Behind the slot at the front of a delivery robot sits a laser scanner. Dust and drips that enter the slot must not fall on the electronics below, and the scanner should see a dark, plain surface. Design the floor under it. Datum: robot's midline at the axle; x right, y forward, heights from the ground.

- Supports: four M3 standoffs, tops at z = 381, at (±80, 160) and (±80, 245).
- Slot: lower edge at z = 388. Scanner: lowest point at z = 399.
- Nose cover inside, at the slot's lower edge: y = 288 in the middle, bowed back to 244 at x = ±224. Below that it slopes forward.
- Side covers: inside at x = ±225. Each has a dovetail key at y = 215, 10 deep, 14 wide at the neck and 24 at the head, which comes down from above. The floor must keep the sides from spreading.
- Two 30 mm square uprights centred at (±80, 112), with cables rising between and beside them.
- A 3 mm upright wall will be bonded along the rear edge.
- 150 a year.

This is a flat job, so I cut it from 3 mm black ABS sheet. It needs no bend, no paint and no tool, and ABS bonds well to the wall behind. Its top lies at z = 384, 4 mm below the slot and 15 mm below the scanner.

The front edge follows the nose with a gap of about 3 mm, so the nose can come off without disturbing the floor. At the sides it runs back to y = -25. The rear edge slants forward to y = 130 between x = ±100, which clears the uprights' front faces by 3 mm and leaves the cables free to rise.

Two dovetail notches take the side covers' keys with 0.2 mm of play. They let the keys drop in from above but hold the covers in and out. Four 3.4 mm holes fit the standoffs.

A router can't cut the notches' inner corners sharp: even a 2 mm cutter leaves about 0.9 mm of sheet in each, and the keys would jam on it. So each of these four corners has a 3 mm relief hole centred on it, and the notches need a cutter no thicker than 2 mm. The holes leave gaps of under 2 mm beside the keys, narrower than the one along the nose.

CAD program (OpenSCAD, mm):

```openscad
// Nose floor. Closes the base under the front scanner; pillars and cables rise behind it.

$fn = 96;

WALL = 3;  // all ABS covers
GLUE = 0.1;  // bond line
HALF = 228;  // half width of tower and waist
SCAN_SLOT_Z = [388, 418];
NOSE_EDGE = [[20, 338], [85, 331], [135, 314], [190, 286], [238, 251], [270, 282], [303, 293], [392, 246], [480, 190]];  // z and y at the nose's sides
NOSE_BOW = [[20, 14], [110, 28], [300, 45], [480, 42]];  // z and bow
SIDES = [-1, 1];
SHEET_T = 3;  // tray, stays, brackets, door frame and striker
CLEAR_3 = 3.4;  // clearance hole, ISO 273 medium
FRONT_PILLAR = [80, 112];
STAY_Z = 348;
// under the front scanner's slot
NOSE_FLOOR_RISE = 30;
NOSE_FLOOR_END_Y = -25;
NOSE_FLOOR_SCREW_Y = [160, 245];
NOSE_FLOOR_NOTCH = [100, 130];
NOSE_FLOOR_Z = STAY_Z + SHEET_T + NOSE_FLOOR_RISE;
DOVETAIL = [10, 14, 24];  // deep, neck, head
DOVETAIL_Y = 215;
DOVETAIL_PLAY = 0.2;
DOVETAIL_RELIEF_D = 3;  // holes in the notches' inner corners, which a router can't cut sharp; the notches need a cutter of 2 or less
CORNER_R = 2;

// The value at a place on straight runs through the table's points, their corners blended.
function rounded_run(table, at, blend) =
    let (
        last = len(table) - 1,
        slopes = [for (i = [0 : last - 1]) (table[i + 1][1] - table[i][1]) / (table[i + 1][0] - table[i][0])],
        turns = [for (i = [1 : last - 1]) slopes[i] - slopes[i - 1]],
        bends = [for (i = [1 : last - 1]) blend * ln(1 + exp((at - table[i][0]) / blend))]
    )
    table[0][1] + slopes[0] * (at - table[0][0]) + turns * bends;

// 1 in the middle of a front cover and 0 at its sides: the crown of an ellipse.
function height(v, half) = sqrt(1 - pow(v / (half + 14), 2));
function end_bow(x, half) = (height(x, half) - height(half, half)) / (1 - height(half, half));

function nose_y(x, z) = rounded_run(NOSE_EDGE, z, 6) + rounded_run(NOSE_BOW, z, 25) * end_bow(x, HALF - WALL);

// Points just inside the nose at this height, from left to right.
function inner_edge(half, z) = [
    for (a = [-60 : 6 : 60])
        let (
            x = half * sin(a) / sin(60),
            out = [nose_y(x - 0.5, z) - nose_y(x + 0.5, z), 1, nose_y(x, z - 0.5) - nose_y(x, z + 0.5)]
        )
        [x, nose_y(x, z) - (WALL + 1) * norm(out)]
];

// Distance along the chords to each point.
function chord_lengths(p) = [
    for (i = 0, t = 0; i < len(p); t = t + (i < len(p) - 1 ? norm(p[i + 1] - p[i]) : 0), i = i + 1) t
];

// Tangent at an end point i, from the cubic through it and the next three points.
function end_tangent(p, t, i, way) =
    let (
        s = [for (k = [1 : 3]) t[i + way * k] - t[i]],
        weights = [
            for (j = [0 : 2])
                let (k = (j + 1) % 3, l = (j + 2) % 3)
                s[k] * s[l] / (s[j] * (s[k] - s[j]) * (s[l] - s[j]))
        ]
    )
    weights * [for (k = [1 : 3]) p[i + way * k] - p[i]];

// Tangents that make the curvature continuous, settled in rounds.
function settle(p, t, m, rounds = 40) =
    rounds == 0 ? m : settle(p, t, [
        for (i = [0 : len(p) - 1])
            i == 0 || i == len(p) - 1 ? m[i] :
            let (a = t[i] - t[i - 1], b = t[i + 1] - t[i])
            (3 * (b / a * (p[i] - p[i - 1]) + a / b * (p[i + 1] - p[i])) - b * m[i - 1] - a * m[i + 1]) / (2 * (a + b))
    ], rounds - 1);

// A smooth curve through the points, each span cut into equal parts.
function spline(p, parts = 8) =
    let (
        last = len(p) - 1,
        t = chord_lengths(p),
        m = settle(p, t, [
            for (i = [0 : last])
                i == 0 ? end_tangent(p, t, 0, 1) :
                i == last ? end_tangent(p, t, last, -1) : [0, 0]
        ])
    )
    concat([
        for (i = [0 : last - 1], k = [0 : parts - 1])
            let (u = k / parts, v = 1 - u, h = t[i + 1] - t[i])
            v * v * (1 + 2 * u) * p[i] + u * u * (3 - 2 * u) * p[i + 1]
                + h * u * v * (v * m[i] - u * m[i + 1])
    ], [p[last]]);

// In plan, from its face on x = 0.
module dovetail(grow = 0) {
    deep = DOVETAIL[0] + grow;
    neck = DOVETAIL[1] / 2 + grow;
    head = DOVETAIL[2] / 2 + grow;
    polygon([[0, neck], [-deep, head], [-deep, -head], [0, -neck]]);
}

module at_both_wings() {
    for (side = SIDES)
        translate([side * (HALF - WALL - GLUE), DOVETAIL_Y])
            rotate(side > 0 ? 0 : 180)
                children();
}

module outline() {
    half = HALF - WALL - 1;
    front = 2 * HALF;  // beyond the nose
    back = [[half, front], [half, NOSE_FLOOR_END_Y], NOSE_FLOOR_NOTCH];
    intersection() {
        polygon(concat(spline(inner_edge(half, SCAN_SLOT_Z[0])), [[HALF, -HALF], [-HALF, -HALF]]));
        offset(r = CORNER_R) offset(delta = -CORNER_R)
            offset(r = -CORNER_R) offset(delta = CORNER_R)
                polygon(concat(back, [for (i = [2 : -1 : 0]) [-back[i][0], back[i][1]]]));
    }
}

translate([0, 0, NOSE_FLOOR_Z])
    linear_extrude(WALL)
        difference() {
            outline();
            for (side = SIDES, y = NOSE_FLOOR_SCREW_Y)
                translate([side * FRONT_PILLAR[0], y])
                    circle(d = CLEAR_3);
            at_both_wings() {
                dovetail(DOVETAIL_PLAY);
                for (side = SIDES)
                    translate([-DOVETAIL[0] - DOVETAIL_PLAY, side * (DOVETAIL[2] / 2 + DOVETAIL_PLAY)])
                        circle(d = DOVETAIL_RELIEF_D);
            }
        }
```
